The left driven wheel of a small floor toy must also take the drive. Datum: the axle's axis, and y = 0 at the middle between the two wheels. In mm:

- Axle: 2 mm knurled steel wire. The right wheel's hub ends at y 0, and the housing's wall stands at y 8.3.
- Pinion: nylon, 10 teeth, module 0.6, profile shift 0.3, pressure angle 20 degrees. It stands upright at y 0, from 2.8 to 7.6 above the axle, and turns at 392 rpm. The wheel must make 196 rpm.
- Tyre: soft, 3.8 wide, centred at y 6. It needs a seat of 16 diameter and has an inner groove, 1.2 wide and 0.6 deep.

Torque at the axle is 17 mN m, and 46 at stall. The wheel carries up to 13 N when a child leans on the toy. 200,000 a year, and it has to be cheap to assemble.

I could press a separate gear beside a plain wheel, but that adds a piece and a joint which must carry the whole torque. One acetal moulding does both jobs, and acetal runs well against a nylon pinion.

Half speed means 20 teeth. They stand on the wheel's inner face, from 6 to 7.1 mm radius, and carry 46 / 6 = 7.7 N at stall. Because the pinion's teeth are straight and the crown's are not at one radius, the flanks twist and lean more toward the rim.

The hub runs from y 8.1 to the middle, where it stops on the other wheel's hub. That sets the track without a gauge. The hub has 0.2 mm of play to the housing's wall, and the drive pushes it there, away from the pinion, so the teeth then mesh about 0.9 mm deep instead of 1.1. The hub is 4.6 mm thick, which leaves 0.5 mm under the pinion. Its 1.92 mm bore grips the knurl over nearly the full length.

The outer side is hollow, with a 1 mm web and rim. A key round the rim fills the tyre's groove, and the mould parts there, under the tyre.

The model, in CadQuery:

```python
"""Axle crown. The left drive wheel, with the crown gear's teeth on its inner face."""

import math
import cadquery as cq

WALL = 1
PRESS_D = 1.92
PLAY = 0.2  # of a moulding that runs in another
LEAD_IN = 0.3  # chamfer of bores, pins and pegs
RIM_D = 16
WHEEL_W = 3.8
WHEEL_Y = 6
TYRE_KEY_W, TYRE_KEY_H, WHEEL_HUB_D, WHEEL_HUB_L = 1.2, 0.6, 4.6, WHEEL_Y + WHEEL_W / 2 + PLAY
CAGE_MODULE, SHIFT, BACKLASH = 0.6, 0.3, 0.1
PINION_N = 10
AXLE_CROWN_N = 20
PINION_LIFT = PINION_N / 2 + SHIFT + 1.5  # modules from a crown's disc to its pinion's axis
AXLE_CROWN_R, AXLE_CROWN_W = CAGE_MODULE * AXLE_CROWN_N / 2, 1.1


def both(points):
    """The corners and their mirror images on the other side."""
    return [*points, *[(p[0], -p[1], *p[2:]) for p in reversed(points) if p[1]]]


def half_tooth(teeth, shift, r, module):
    """Half the angle that an involute tooth spans at radius r."""
    pressure = math.radians(20)
    at_r = math.acos(min(1, module * teeth / 2 * math.cos(pressure) / r))
    return (math.pi / 2 + 2 * shift * math.tan(pressure) - BACKLASH / 2 / module) / teeth + math.tan(pressure) - pressure - math.tan(at_r) + at_r


def crown_teeth(teeth, inner, outer, z, module):
    """Face teeth that stand on z and mesh with a small pinion; a gap lies on +x. Their flanks twist, leaning more toward the rim."""
    axis_z, rings = z + module * PINION_LIFT, []
    for r in (inner, outer):
        rolling = r * PINION_N / teeth
        lean = math.tan(math.acos(module * PINION_N / 2 * math.cos(math.radians(20)) / rolling))
        half = math.pi * r / teeth - rolling * half_tooth(PINION_N, SHIFT, rolling, module) - BACKLASH / 2
        top = min(z + 2.5 * module, axis_z - rolling + (half - 0.11) / lean)
        corners = both([(r, half - (h - axis_z + rolling) * lean, h) for h in (z - 0.02, top)])
        rings.append(cq.Wire.makePolygon([cq.Vector(*p) for p in corners], close=True))
    tooth = cq.Solid.makeLoft(rings, True)
    return cq.Workplane("XY").newObject(
        [tooth.rotate(cq.Vector(0, 0, 0), cq.Vector(0, 0, 1), 360 * (k + 0.5) / teeth) for k in range(teeth)]
    )


def cage_wheel():
    """Its hub runs from z = 0 near the housing's wall (y 8.1) to the middle of the axle (y 0), where it stops on the other wheel's.

    A key round the rim holds the tyre.
    """
    middle = WHEEL_HUB_L - WHEEL_Y
    z0, z1 = middle - WHEEL_W / 2, middle + WHEEL_W / 2
    web = z1 - WALL
    rim_r, bore_r = RIM_D / 2, PRESS_D / 2
    key_r = rim_r + TYRE_KEY_H
    hub_r, hub_draft = WHEEL_HUB_D / 2, math.tan(math.radians(0.6))
    hollow_r, hollow_draft = rim_r - WALL, math.tan(math.radians(2))
    return (
        cq.Workplane("XZ")
        .polyline([
            (bore_r, 0),
            (hub_r - web * hub_draft, 0),
            (hub_r, web),
            (hollow_r - (web - z0) * hollow_draft, web),
            (hollow_r, z0),
            (rim_r, z0),
            (rim_r, middle - TYRE_KEY_W / 2),
            (key_r, middle - TYRE_KEY_W / 2),
            (key_r, middle + TYRE_KEY_W / 2),
            (rim_r, middle + TYRE_KEY_W / 2),
            (rim_r, z1),
            (hub_r - WALL * hub_draft, z1),
            (hub_r - (WHEEL_HUB_L - web) * hub_draft, WHEEL_HUB_L),
            (bore_r + LEAD_IN, WHEEL_HUB_L),
            (bore_r, WHEEL_HUB_L - LEAD_IN),
        ])
        .close()
        .revolve(360, (0, 0, 0), (0, 1, 0))
    )


result = cage_wheel().union(
    crown_teeth(AXLE_CROWN_N, AXLE_CROWN_R, AXLE_CROWN_R + AXLE_CROWN_W, WHEEL_HUB_L - CAGE_MODULE * PINION_LIFT - 0.01, CAGE_MODULE)
)
```
